- Holds the window of an oil-filled gauge down on its gasket for life, and frames the dial.
- Datum: the rear face of the housing's collar, heights toward the rider.
- Collar: aluminium, 36.2 mm across, up to 6 mm. Its first 2.5 mm are knurled to 36.38 mm.
- Behind the collar: a neck of 34 mm, 2 mm wide, then a 38 mm hand grip that must stay the widest part.
- Window: acetate, 35.1 mm, front face at 7.2 mm.
- Dial marks to be seen: out to 29.8 mm diameter.
- Loads: 95 N of fluid pressure on the window plus about 100 N from the gasket. A hand may also twist this piece.
- Rain, road salt, up to 80 °C.
- Height limit: 10 mm above the datum.
- 10,000 a year.

At this volume a drawn cup, closed by rolling, replaces a threaded ring. It is stainless 304 strip, 0.35 mm thick, which takes salt without a coating; it is blanked, drawn, pierced and tumbled.

The skirt is 37 mm outside, so the grip stays 0.5 mm a side prouder. Inside it measures 36.3 mm, and the collar's knurl, 0.08 mm larger, grips it, so that a twist passes to the housing and not to the window.

The lip leaves a 33 mm opening and lies flat out to 35 mm, which gives 107 mm² on the window. Under 195 N that is 1.8 MPa, gentle enough for acetate. The pierced edge is rounded to 0.2 mm and the front corner to 1 mm.

Once the window is seated, the rim is rolled in to 34.6 mm. It hooks 0.8 mm under the 36.2 mm collar and clears the neck by 0.3 mm. Overall height is 7.9 mm.

The part in FreeCAD (millimetres):

```python
"""Bezel, with its rim rolled. z = 0 is the window's front face, 7.2 mm above the collar's rear face; +z is toward the rider.

The levels in capitals (*_Z) count from the housing's sealing shoulder, 12 mm behind the collar's rear face.
"""

import math

import FreeCAD as App
import Part
from FreeCAD import Vector

GRIP_Z = 2
GRIP_L = 8
NECK_W = 2
COLLAR_L = 6
WINDOW_SEAT_DEPTH = 0.8
COLLAR_Z = GRIP_Z + GRIP_L + NECK_W
RIM_Z = COLLAR_Z + COLLAR_L
BEZEL_D, OPENING_D, BEZEL_R, BEZEL_T = 37, 33, 1, 0.35  # the lip lies flat on 107 mm2 of the window, at 2 MPa
LIP_R = 0.2  # the pierced edge's roll-over, after tumbling
ROLL_D, ROLL_R = 34.6, 0.25  # rim rolled under the collar
WINDOW_T = 2
WINDOW_Z = RIM_Z - WINDOW_SEAT_DEPTH
LIP_Z = WINDOW_Z + WINDOW_T

r = BEZEL_D / 2
under = COLLAR_Z - LIP_Z
bend_r, bend_z = r - BEZEL_R, BEZEL_T - BEZEL_R
roll_r, roll_z = r - BEZEL_T - ROLL_R, under + ROLL_R
lip_r, lip_z = OPENING_D / 2 + LIP_R, BEZEL_T - LIP_R


def line(x1, z1, x2, z2):
    return Part.LineSegment(Vector(x1, 0, z1), Vector(x2, 0, z2)).toShape()


def quarter(x, z, radius, side_x, side_z):
    """Quarter circle about (x, z), in the quadrant given by the signs side_x and side_z."""
    d = radius * math.sqrt(0.5)
    return Part.Arc(
        Vector(x + side_x * radius, 0, z),
        Vector(x + side_x * d, 0, z + side_z * d),
        Vector(x, 0, z + side_z * radius),
    ).toShape()


profile = Part.Wire([
    # outside of the sheet, from the lip to the rolled rim
    line(OPENING_D / 2, 0, OPENING_D / 2, lip_z),
    quarter(lip_r, lip_z, LIP_R, -1, 1),
    line(lip_r, BEZEL_T, bend_r, BEZEL_T),
    quarter(bend_r, bend_z, BEZEL_R, 1, 1),
    line(r, bend_z, r, roll_z),
    quarter(roll_r, roll_z, ROLL_R + BEZEL_T, 1, -1),
    line(roll_r, under - BEZEL_T, ROLL_D / 2, under - BEZEL_T),
    # and back along the inside
    line(ROLL_D / 2, under - BEZEL_T, ROLL_D / 2, under),
    line(ROLL_D / 2, under, roll_r, under),
    quarter(roll_r, roll_z, ROLL_R, 1, -1),
    line(r - BEZEL_T, roll_z, r - BEZEL_T, bend_z),
    quarter(bend_r, bend_z, BEZEL_R - BEZEL_T, 1, 1),
    line(bend_r, 0, OPENING_D / 2, 0),
])

result = Part.Face(profile).revolve(Vector(0, 0, 0), Vector(0, 0, 1), 360)
Part.show(result)
```
